At each end of a toy piano's keyboard, a gap is left between the last key and the side of the case. One part fills it, and a leg is bolted on through it.

Datum: x from the case's centre line, y from its front face, z from the floor's upper face.

- Last key's face at x = 211, side board at x = 239.
- Front rail ends at y = 15; a steel key frame starts at y = 121.
- White key tops lie at z = 28.
- The name board, y = 113 to 122, stands on this part with its lower edge at z = 29.
- An M6 x 80 countersunk bolt runs down at x = 225.5, y = 51, its head flush at z = 29. The buyer tightens it from above.
- The part stays in view.
- Two per piano, 40,000 a year.

A plain block does all three jobs: filler, bolt seat and rest for the name board. It is 26.5 mm wide, which leaves 1.2 mm beside the moving key and 0.25 mm at the side board. It is 103 mm long, from y = 16.5, in line with the key fronts, to y = 119.5. The name board therefore stands on its last 6.5 mm, and the key frame stays clear. The height is 29 mm, as the name board asks.

Beech suits it better than MDF, because the bolt's conical head presses into the wood each time the leg is fitted. The hole is 6.6 mm with a 13.4 mm countersink, so the head lies flush beside the keys.

The hole sits midway across the width, so one block serves both ends. It is sawn from planed strip, drilled in a jig, painted and glued to the floor.

The model, in CadQuery:

```python
"""Key block, upright and centred on the origin.

In the case its middle lies at x = 225.5 or -225.5, y = 68, z = 14.5.
CASE_Z, FLOOR_Z and NAME_Z are heights above the ground on which the piano stands.
"""

import cadquery as cq

BOARD = 12
CASE_Z = 365
FLOOR_Z = CASE_Z + BOARD
RAIL_T = 15
NAME_Z = 406
CLEAR_M6 = 6.6
SINK_M6 = 13.4
LEG_BOLT_Y = 51
END_GAP = 1.5
KEY_Y = RAIL_T + END_GAP
BLOCK_W, BLOCK_LENGTH = 26.5, 103

result = (
    cq.Workplane("XY")
    .box(BLOCK_W, BLOCK_LENGTH, NAME_Z - FLOOR_Z)
    .faces(">Z")
    .workplane(origin=(0, 0, 0))
    .pushPoints([(0, LEG_BOLT_Y - KEY_Y - BLOCK_LENGTH / 2)])
    .cskHole(CLEAR_M6, SINK_M6, 90)
)
```
